A hasp on the lid of a record player swings down over this part, which sits on the base's front wall (9 mm MDF, covered) and holds the lid shut. Measure from the middle of the seam: down, and out from the wall.

The hasp is 25 mm wide, with its face 7 mm out. A 14 mm wide opening in it passes over your part and ends in a bar whose upper edge is 16 mm down. The insides of its skirts are 11.8 mm from the middle, and at 18 mm down their edges run 1 mm off the wall.

A 0.8 mm spring wire spans the skirts. Unbent, it lies 16.1 mm down and 3 mm out. It should snap behind your part, stay slightly bent so that nothing rattles, and come free with less than 20 N at the bar. A pull on the lid, up to 30 N, must land on the bar before it overbends the wire. 50,000 a year, bright finish.

Two jobs meet at the lower end: stop the bar, and catch the wire. A hat section in steel DC01, 0.6 mm, does both. It is pierced, blanked and bent in one stamping tool, then chromed.

The middle is 12.4 mm wide, with 0.8 mm each side in the hasp's opening. Its top ends 15.5 mm down. A pulled lid therefore moves 0.5 mm before the bar bears on steel. Until then the wire holds it: its bend grows from 0.35 to 0.85 mm, no more than at the nose described below, and its force to some 20 N. The bar takes the rest.

The edges of the two cheeks are cut to a profile. A seat keeps the wire bent by 0.35 mm. In front of it a nose bends it 0.5 mm more on the way in and out, with a 40° flank on the seat's side so that a finger can pull it free. The opening force, estimated at 11 N, is to be tested.

The flanges are 0.6 mm thick and pass under the skirts. Their screw holes, 9.3 mm from the middle, lie between cheek and skirt, so the shut hasp hides the screws. Two 1.6 mm holes locate the strip in the die.

The part in CadQuery (millimetres):

```python
"""Keeper. From the middle of the seam: y up, z out of the wall."""

from math import cos, radians, tan
import cadquery as cq

PIN_HOLE = 1.6
LATCH_W = 27
LATCH_T = 0.6
LATCH_PROUD = 7
LATCH_R = 3.5
LATCH_GAP = 0.2
LATCH_BLOCK_W = 12.4
KEEPER_H = 15.5
KEEPER_L = 18
LATCH_PIN_X = 10
KEEPER_SCREW_X, KEEPER_SCREW_Y, KEEPER_HOLE, KEEPER_PILOT_Y, KEEPER_BEND_R = 9.3, -9, 2.3, -3, 0.6
WIRE_D = 0.8
WIRE_AT = (-16.1, 3)
PRELOAD, CATCH, FLANK = 0.35, 0.5, 40  # the keeper's seat bends it, and its noses further: about 11 N at the hasp's bar


def keeper_edge():
    """(y, z) along the lower edge of the keeper's cheeks: a shoulder, the wire's seat, a nose and its lead-in."""
    y, z, r = WIRE_AT[0] - PRELOAD, WIRE_AT[1], WIRE_D / 2
    root, nose = y + r / cos(radians(FLANK)), y + r - CATCH
    crest = z + (root - nose) / tan(radians(FLANK))
    return [(-KEEPER_L, 1.7), (y - r, z - r), (root, z - r), (root, z), (nose, crest), (nose, crest + 0.3), (-KEEPER_H, 5.7)]


def bends(low, high):
    """Picks the hat section's bend edges at the heights low and high."""
    return lambda e: abs(e.Center().x) < LATCH_BLOCK_W / 2 + 0.1 and min(abs(e.Center().z - low), abs(e.Center().z - high)) < 0.01


outer, inner, top = LATCH_BLOCK_W / 2, LATCH_BLOCK_W / 2 - LATCH_T, LATCH_PROUD - LATCH_T
profile = (
    cq.Workplane("YZ")
    .polyline([(-LATCH_GAP, 0), (-KEEPER_L, 0), *keeper_edge(), (-KEEPER_H, LATCH_PROUD), (-LATCH_GAP, LATCH_PROUD)])
    .close()
    .extrude(LATCH_W, both=True)
)

result = (
    cq.Workplane("XZ")  # a hat section
    .polyline([
        (-LATCH_W / 2, 0), (-inner, 0), (-inner, top), (inner, top), (inner, 0), (LATCH_W / 2, 0),
        (LATCH_W / 2, LATCH_T), (outer, LATCH_T), (outer, LATCH_PROUD),
        (-outer, LATCH_PROUD), (-outer, LATCH_T), (-LATCH_W / 2, LATCH_T),
    ])
    .close()
    .extrude(KEEPER_L)
    .edges("|Y").filter(bends(LATCH_T, top)).fillet(KEEPER_BEND_R)
    .edges("|Y").filter(bends(0, LATCH_PROUD)).fillet(KEEPER_BEND_R + LATCH_T)
    .intersect(profile)
    .edges("|Z").edges("<X or >X").edges("<Y").fillet(LATCH_R)
)

holes = (
    cq.Workplane("XY")
    .pushPoints([(-KEEPER_SCREW_X, KEEPER_SCREW_Y), (KEEPER_SCREW_X, KEEPER_SCREW_Y)])
    .circle(KEEPER_HOLE / 2)
    .extrude(LATCH_T)
    .pushPoints([(-LATCH_PIN_X, KEEPER_PILOT_Y), (LATCH_PIN_X, KEEPER_PILOT_Y)])  # for the die's pilots
    .circle(PIN_HOLE / 2)
    .extrude(LATCH_T)
)
result = result.cut(holes)
```
